- Drives the pump of a small pool robot, from a motor at 4,000 rpm down to about 1,050 rpm, in either direction.
- Mates with an acetal wheel: 61 teeth, module 0.7, 20° pressure angle, 6 mm wide. Centre distance 27.12 mm.
- Motor shaft: 3.175 mm, plain and round. From the motor's front face, its pilot boss ends at 4.5 mm, the shaft at 13 mm, and the wheel lies from 6 to 12 mm.
- The motor is taken out through a 13.1 mm hole with this part still on its shaft.
- Torque at motor stall: 0.115 N m.
- Runs dry of water, in a closed housing. In a pool of 28 °C its air reaches 35 °C and the motor's can 60 °C.
- 50,000 a year.

The ratio asks for 61 / 3.8 = 16 teeth. The exit hole agrees: 16 teeth measure 12.7 mm over their tips and pass through 13.1 mm, while 17 would not.

At 20° a 16-tooth gear is slightly undercut, so the teeth are shifted outward by 0.1 module, which is more than the 0.06 needed. They are also thinned by 0.08 mm for backlash, as the acetal wheel swells. The reversing drive is no reason for more, since the teeth cross this play at each reversal.

The face is 7.5 mm wide, from 5.5 to 13 mm off the motor's front. It overlaps the wheel on both sides, clears the pilot boss by 1 mm and ends flush with the shaft.

The bore is 3.15 mm, a press fit on the plain shaft. Brass runs well against acetal and cuts cleanly. Blank and bore are turned in one chucking, and the teeth are hobbed on that bore, so they run true.

The part in build123d (millimetres):

```python
"""Pinion. Origin on its axis, at the end toward the motor, 5.5 off the motor's front; Z points away from the motor.

PINION_Z holds heights above the pool's floor, where the motor's front lies at 113; only their difference counts here.
"""

import math
from build123d import *

MODULE = 0.7
PINION_TEETH = 16
PINION_SHIFT = 0.1
BACKLASH = 0.08
PINION_Z = (118.5, 126)
PINION_BORE = 3.15


def tan(degrees):
    return math.tan(math.radians(degrees))


def polar(radius, degrees):
    return radius * math.cos(math.radians(degrees)), radius * math.sin(math.radians(degrees))


def outline(*corners):
    """A face through corners (u, v); a third number rounds that corner."""
    with BuildSketch() as face:
        Polygon(*[corner[:2] for corner in corners], align=None)
        for u, v, radius in (corner for corner in corners if len(corner) == 3):
            fillet(face.vertices().sort_by_distance((u, v, 0))[0], radius)
    return face.sketch


def turned(*corners, span=360):
    """The section (radius, height) revolved about Z; a part of a turn lies evenly about +X."""
    with BuildPart() as solid:
        with BuildSketch(Plane.XZ.rotated((0, 0, -span / 2 if span < 360 else 0))):
            add(outline(*corners))
        revolve(axis=Axis.Z, revolution_arc=span)
    return solid.part


def prism(face, root, tip, draft=0):
    """The face drawn from height root to height tip; with draft it narrows toward the tip."""
    with BuildPart() as solid:
        extrude(face, abs(tip - root), dir=(0, 0, 1), taper=draft)
        if tip < root:
            mirror(about=Plane.XY, mode=Mode.REPLACE)
    return Pos(0, 0, root) * solid.part


def rod(diameter, root, tip, draft=0):
    """A round boss or hole with that diameter at its tip, and wider by the draft at its root."""
    return turned((0, root), (diameter / 2 + abs(tip - root) * tan(draft), root), (diameter / 2, tip), (0, tip))


def gear_outline(teeth, shift=0):
    """Involute teeth of 20 degrees; the first stands on +X."""
    pitch = MODULE * teeth / 2
    base, root, tip = pitch * math.cos(math.radians(20)), pitch + (shift - 1.25) * MODULE, pitch + (shift + 1) * MODULE
    involute = lambda r: math.degrees(math.sqrt(max(r * r / base ** 2 - 1, 0)) - math.acos(min(base / r, 1)))
    half = lambda r: 90 / teeth + math.degrees((shift * MODULE * tan(20) - BACKLASH / 2) / pitch) + involute(pitch) - involute(r)
    start = max(base, root)
    edges = []
    for k in range(teeth):
        middle = 360 * k / teeth
        at = lambda r, side: Vector(polar(r, middle + side * half(r)))
        for side in (-1, 1):
            edges.append(Edge.make_three_point_arc(at(start, side), at((start + tip) / 2, side), at(tip, side)))
            if start > root:
                edges.append(Edge.make_line(at(root, side), at(start, side)))
        edges.append(Edge.make_line(at(tip, -1), at(tip, 1)))
        edges.append(Edge.make_line(at(root, 1), Vector(polar(root, middle + 360 / teeth - half(root)))))
    return Face(Wire(edges))


with BuildPart() as pinion:
    add(prism(gear_outline(PINION_TEETH, PINION_SHIFT), 0, PINION_Z[1] - PINION_Z[0]))
    add(rod(PINION_BORE, 0, PINION_Z[1] - PINION_Z[0]), mode=Mode.SUBTRACT)

result = pinion.part
```
